This lid closes the terminal box of a 220 V motor and carries the gland of the supply cable.

Datum: the top face and centre of the box base. The motor hangs with +y up.
- Base: 71 mm square, four M4 screws at (±30, ±30) mm. A 3 mm high lip centres the lid: 56.5 mm square, its corners cut away by 15 mm radii about (±33.5, ±33.5) mm.
- A 2 mm sponge gasket lies outside the lip, to be squeezed by 25 to 40%. It is cut away within 9.8 mm of (±33.5, ±33.5) mm.
- Studs and wires inside reach 27.5 mm up.
- Gland: M18 x 1.5, thread 8 mm long, hexagon 22 mm across flats, axis 16.9 mm up, pointing along +y. Installers tighten it by spanner.
- Height limit 40 mm. Flame-retardant; wood dust outside; a permanent warning of voltage.
- 2,000 a year.

A live box in wood dust calls for an insulating, flame-retardant material: PA6-GF30 V0, injection moulded with 2.2 mm walls.

The wall follows the lip with 0.3 mm of play and curves inwards round the four screws, which so stay outside the sealed space. Pads under the corners stand 1.4 mm down and stop on the base, so the 2 mm gasket is squeezed by 30% however hard the screws are tightened. Inside, the roof is 29.7 mm above the base, clear of the wires.

A 2.2 mm wall would give the gland barely one and a half turns of thread. A 28 mm boss out to y = 35 mm makes that nearly 7 mm, over four turns. Its hole is cored by the mould's only slide and then tapped. The warning triangle is moulded on, raised 0.5 mm, so it cannot peel off. The motor hangs with +y up, so the triangle's tip points to +y; turned by 180°, the sign would stand on its tip. It is centred on y = -3 mm, and the bolt in it points down at its base.

CAD program (CadQuery, mm):

```python
"""Box lid. z = 0 is the underside of its flange, 1.4 mm above the top face of the box base."""

import math

import cadquery as cq

CLEAR = {4: 4.5, 5: 5.5}
WALL = 2.2  # of the lid and its flange
BOX_W = 71
BOX_CORNER = 6
BOX_SCREWS = 60
GASKET_GAP = 1.4
CORNER_PAD_R = 9.5
LID_W, LID_H, LID_DRAFT, LID_BLEND, LID_EDGE, LID_ROOT = 61.5, 30.5, 1.5, 4.5, 2.5, 1.2
SCALLOP_AT, SCALLOP_R = 33.5, 12.5
BOSS_D, BOSS_Y, BOSS_Z, BOSS_FOOT, BOSS_DRAFT = 28, 35, 15.5, 14, 2
SIGN_R, SIGN_Y, SIGN_LINE, SIGN_H = 12, -3, 0.8, 0.5  # the raised warning triangle, its tip to +y
GLAND_THREAD = 18


def corners(x, y):
    return [(x, y), (-x, y), (-x, -y), (x, -y)]


LID_SCREWS = corners(BOX_SCREWS / 2, BOX_SCREWS / 2)


def lid_outline(inset=0.0):
    """The lid's wall: a square, scalloped round the four screws."""
    return (
        cq.Sketch()
        .rect(LID_W - 2 * inset, LID_W - 2 * inset)
        .push(corners(SCALLOP_AT, SCALLOP_AT))
        .circle(SCALLOP_R + inset, mode="s")
        .reset()
        .vertices()
        .fillet(max(LID_BLEND - inset, 1))
        .reset()
    )


def box_flange():
    return (
        cq.Sketch()
        .rect(BOX_W, BOX_W)
        .vertices()
        .fillet(BOX_CORNER)
        .reset()
        .push(LID_SCREWS)
        .circle(CLEAR[4] / 2, mode="s")
        .reset()
    )


def lid_form(inset):
    return (
        cq.Workplane("XY")
        .placeSketch(lid_outline(inset))
        .extrude(LID_H - inset, taper=LID_DRAFT)
        .faces(">Z")
        .edges()
        .fillet(max(LID_EDGE - inset, 0.8))
    )


def gland_boss():
    """A round boss on a straight foot, drafted towards its front."""
    wall_y = LID_W / 2 - 2 * WALL
    length = BOSS_Y - wall_y
    half = BOSS_FOOT / 2
    neck_z = BOSS_Z - math.sqrt((BOSS_D / 2) ** 2 - half**2)
    back = (
        cq.Workplane("XZ", origin=(0, wall_y, 0))
        .moveTo(-half, WALL / 2)
        .lineTo(half, WALL / 2)
        .lineTo(half, neck_z)
        .threePointArc((0, BOSS_Z + BOSS_D / 2), (-half, neck_z))
        .close()
        .val()
    )
    front = back.offset2D(-length * math.tan(math.radians(BOSS_DRAFT)), "intersection")[0]
    front = front.moved(cq.Location(cq.Vector(0, length, 0)))
    return cq.Workplane(obj=cq.Solid.makeLoft([back, front]))


def boss_pocket():
    """It cores out the foot of the gland's boss."""
    return (
        cq.Workplane("XY", origin=(0, (LID_W / 2 - WALL + BOSS_Y) / 2, 0))
        .slot2D(BOSS_FOOT - WALL, WALL)
        .extrude(2 * WALL, taper=LID_DRAFT)
    )


gland_hole = GLAND_THREAD

lid = cq.Workplane("XY").placeSketch(box_flange()).extrude(WALL)
lid = lid.newObject(lid.faces(">Z").val().outerWire().Edges()).fillet(1)
lid = lid.union(lid_form(0))

# root of the wall on the flange
reach = LID_W / 2 + 0.5
lid = lid.edges(
    cq.selectors.BoxSelector(
        (-reach, -reach, WALL - 0.1), (reach, reach, WALL + 0.1), boundingbox=True
    )
).fillet(LID_ROOT)

lid = lid.union(gland_boss())  # boss for the gland
lid = lid.cut(lid_form(WALL)).cut(boss_pocket())

# M18 x 1.5
lid = lid.cut(
    cq.Workplane("XZ", origin=(0, LID_W / 2, BOSS_Z))
    .circle(gland_hole / 2)
    .extrude(BOSS_D / 2, both=True)
)

triangle = (
    cq.Workplane(cq.Plane(origin=(0, SIGN_Y, LID_H), xDir=(0, 1, 0), normal=(0, 0, 1)))
    .polygon(3, 2 * SIGN_R)
    .polygon(3, 2 * (SIGN_R - 2 * SIGN_LINE))
    .extrude(SIGN_H)
)
bolt = (
    cq.Workplane("XY", origin=(0, SIGN_Y, LID_H))
    .polyline([(-1.5, 6), (-0.5, 2), (-2, 2), (0.5, -4), (0, 0.5), (2, 0.5), (0.5, 6)])
    .close()
    .extrude(SIGN_H)
)
lid = lid.union(triangle).union(bolt)

pad_circles = (
    cq.Workplane("XY")
    .pushPoints(corners(SCALLOP_AT, SCALLOP_AT))
    .circle(CORNER_PAD_R)
    .extrude(-GASKET_GAP)
)
pads = cq.Workplane("XY").placeSketch(box_flange()).extrude(-GASKET_GAP).intersect(pad_circles)
lid = lid.union(pads)

result = lid
```
